- Holds the end of a diagonal brace where it meets a cross rod, in the middle level of a toy-kit robot's cage.
- Datum: the centre of a connector hub on that cross rod. The rod lies along X and is 6.35 mm across its four fins, each 1.5 mm wide at the tip.
- The connector's face is at X = 3.1 mm, and its jaws reach 18.7 mm to either side in that plane. Nothing of the clip may cross it.
- The brace lies level, at 45° to the rod, and points at the datum. Its 6.35 mm end stops 10.25 mm short of it. A groove, 4 mm across at its bottom, is 13.2 mm from it.
- The clip is pressed on to the brace from above. The cross rod is threaded through afterwards.
- Load: up to 16 N of push along the brace, if it alone resists the robot's weight sideways.
- Five needed a year.

The hub's own connector stands square to the brace's plane and has no socket for it, so the clip sits beside that hub and bears on its face.

I start with a socket at 45° from the datum, with its end wall at 10.1 mm and ribs at 13.2 mm for the brace's groove. I cut it off at X = 3.25 mm, which leaves 0.15 mm to the connector. From that plane a sleeve 9.4 mm across and 7.4 mm long runs along the rod, bored 6.65 mm so that it threads on easily.

A 16 N push splits into 11 N against the hub's face and 11 N across the bore. The latter may rest on a single fin of the rod. Over 7.4 × 1.5 mm that is 1 MPa, so bearing pressure is no concern. Nothing holds the sleeve against a pull, so the brace works in compression only.

It is sintered in PA12 with the jaws flat, so that they flex along the layers.

CAD program (CadQuery, mm):

```python
"""Angled clip. A sleeve on a rod along X, beside a hub at the origin; its socket takes a diagonal that aims at that hub"""

import math
import cadquery as cq

ROD_D = 6.35
ROD_R = ROD_D / 2
NECK_AT = 3.1
THICK = 6.2
BORE = 6.65  # running fit on a rod
END_WALL = 10.1  # from the hub's centre to the socket's end wall
REACH = 18.7  # from a connector's centre to the tips of its jaws
JAWS_W = 9.4
WEB = 1.2
THROAT, LEAD_IN = 5.33, 15
LIP_AT = 15.1  # from here to their tips the jaws are grooved for the rod
RIB_R, RIB_AT = 1.5, 3.43  # the ribs enter the groove near the brace's end
RIB_GAP = 4.8  # between their crests, which are flat
CROSS = END_WALL + NECK_AT  # from the hub's centre to the brace's groove
SPACER_D = 9.4
PLAY = 0.15  # between pieces that turn against each other on a rod
OUTWARD = (False, True, True)
LIP_EDGE = math.sqrt(ROD_D**2 - THROAT**2) / 2  # height of the throat over the middle plane


def jaw_lips():
    """The grooved tips of a socket's jaws, which wrap the rod and lead it in from either face."""
    mouth = THROAT / 2 + (THICK / 2 - LIP_EDGE) * math.tan(math.radians(LEAD_IN))
    root = (ROD_D + JAWS_W) / 4
    return (
        cq.Workplane("YZ", origin=(LIP_AT, 0, 0))
        .moveTo(root, THICK / 2)
        .lineTo(mouth, THICK / 2)
        .lineTo(THROAT / 2, LIP_EDGE)
        .threePointArc((ROD_R, 0), (THROAT / 2, -LIP_EDGE))
        .lineTo(mouth, -THICK / 2)
        .lineTo(root, -THICK / 2)
        .close()
        .extrude(REACH - LIP_AT)
        .mirror("XZ", union=True)
    )


def socket_room():
    """The room for a rod's end, with the two ribs that enter its neck."""
    ribs = (
        cq.Workplane("XY")
        .pushPoints([(CROSS, -RIB_AT), (CROSS, RIB_AT)])
        .circle(RIB_R)
        .extrude(THICK, both=True)
    )
    gap = cq.Workplane("XY").center(CROSS, 0).rect(2 * RIB_R, RIB_GAP).extrude(THICK, both=True)
    return (
        cq.Workplane("XY", origin=(END_WALL, 0, 0))
        .box(REACH - END_WALL + 1, ROD_D, 2 * THICK, centered=OUTWARD)
        .cut(ribs)
        .union(gap)
    )


socket = (
    cq.Workplane("XY")
    .box(REACH, JAWS_W, THICK, centered=OUTWARD)
    .cut(socket_room())
    .union(jaw_lips())
    .rotate((0, 0, 0), (0, 0, 1), 45)
)

hub_face = cq.Workplane("YZ", origin=(THICK / 2 + PLAY, 0, 0))
clip = (
    socket
    .intersect(hub_face.rect(4 * REACH, 4 * REACH).extrude(2 * REACH))
    .union(hub_face.circle(SPACER_D / 2).extrude(THICK + WEB))
    .cut(hub_face.circle(BORE / 2).extrude(REACH))
)

result = clip
```
